- Spreads the bumper's push over the thin front sheet of a site robot.
- Sits on the outside of a flat, upright 1.5 mm steel sheet, 536 mm wide. Datum: the sheet's middle, 199 mm above the floor.
- Behind the sheet, the side panels' flanges begin 241 mm either side of the middle. Nothing else backs it.
- Screw heads on the sheet near both ends: keep within 17 mm above and 20 mm below the datum.
- Two 20 mm bumper posts at ±150 mm, drawn up by M6 screws from inside.
- A 4 mm sensor lead passes at +128 mm, in a grommet that fills an 8 mm hole in the sheet and reaches 4 mm on into the rail.
- Load: 1.03 kN, possibly all on one post.
- Needed: 60 a year. Visible, knocked and splashed.

The sheet would dent under a post, so the rail has to work as a beam between the side flanges. At 520 mm long it overlaps each flange by 19 mm.

A 25 mm height stays between the screw heads. Thickness is set by one post taking the whole push: 76 Nm at the post and 72 Nm at the lead's hole. With 12 mm of 6061-T6 the section at that 8 mm hole reaches about 222 MPa, against 276 yield, with no help counted from the sheet. That is enough for a rare shove; 10 mm bar, at about 330 MPa, would bend.

It is sawn flat bar with its long edges rounded to 5 mm, since hands meet it. Both sawn ends stand 12 mm proud of the sheet, and plain saw cuts would leave their rims sharp, so each has a 1 mm chamfer all round. That leaves 18 mm of each overlap bearing on its flange. The posts' screws pass through two 6.6 mm holes, so no thread is needed here.

The model, in build123d:

```python
"""Nose rail, drawn lying: the origin is the datum on the sheet's outside, with z out of the sheet, x down and y along the rail."""

import math
from dataclasses import dataclass
from build123d import *

RAIL = (520, 25, 12)
RAIL_EDGE = 5
END_CHAMFER = 1  # round the rims of both sawn ends, as hands meet them
POST_Y = 150
EDGE_LEAD_Y = 128
LEAD_HOLE = 8
PITCH = {2.5: 0.45, 3: 0.5, 4: 0.7, 5: 0.8, 6: 1, 8: 1.25, 10: 1}  # M10 is the fine thread
CLEARANCE = {2.5: 2.9, 3: 3.4, 4: 4.5, 5: 5.5, 6: 6.6, 8: 9}


@dataclass
class Holes:
    """Like holes. Each place lies at a mouth, with its z out of the metal; seat is how deep a screw's head lies."""
    places: list
    d: float
    depth: float
    tap: bool = False
    ream: bool = False
    blind: bool = False
    counterbore: float = 0
    countersink: float = 0
    seat: float = 0

    @property
    def drill_d(self):
        return round(self.d - PITCH[self.d] + 0.001, 2 if self.d < 3 else 1) if self.tap else round(self.d - 0.2 * self.ream, 1)

    @property
    def drill_depth(self):
        return self.depth + self.blind * (round(1.5 * PITCH[self.d] + 0.3, 1) if self.tap else 0.7 * self.ream)

    def section(self):
        r, core = self.d / 2, self.drill_d / 2
        if self.counterbore:
            side = [(self.counterbore / 2, 0.2), (self.counterbore / 2, -self.seat), (r, -self.seat)]
        elif self.countersink:
            side = [(self.countersink / 2 + 0.2, 0.2), (r, r - self.countersink / 2)]
        else:
            side = [(r, 0.2)]
        side.append((r, -self.depth))
        if self.blind and core < r:
            side += [(core, -self.depth), (core, -self.drill_depth)]
        return [(0, 0.2), *side, (0, -self.drill_depth - self.blind * core * math.tan(math.radians(31)))]


def clear(places, m, depth):
    return Holes(places, CLEARANCE[m], depth)


def drill(*patterns):
    """Cuts the holes into the piece that is being built."""
    for holes in patterns:
        bit = Solid.revolve(Face(Wire.make_polygon([(r, 0, z) for r, z in holes.section()])), 360, Axis.Z)
        with Locations(*holes.places):
            add(bit, mode=Mode.SUBTRACT)


def spots(points, z, under=False):
    return [Pos(x, y, z) * Rot(180 * under, 0, 0) for x, y in points]


rail_holes = clear(spots([(0, -POST_Y), (0, POST_Y)], RAIL[2]), 6, RAIL[2])
rail_lead_hole = Holes([Pos(0, EDGE_LEAD_Y, RAIL[2])], LEAD_HOLE, RAIL[2])

with BuildPart() as rail:
    with BuildSketch(Plane.XZ), Locations((0, RAIL[2] / 2)):
        RectangleRounded(RAIL[1], RAIL[2], RAIL_EDGE)
    extrude(amount=RAIL[0] / 2, both=True)
    chamfer(rail.faces().filter_by(Axis.Y).edges(), END_CHAMFER)
    drill(rail_holes, rail_lead_hole)

result = rail.part
```
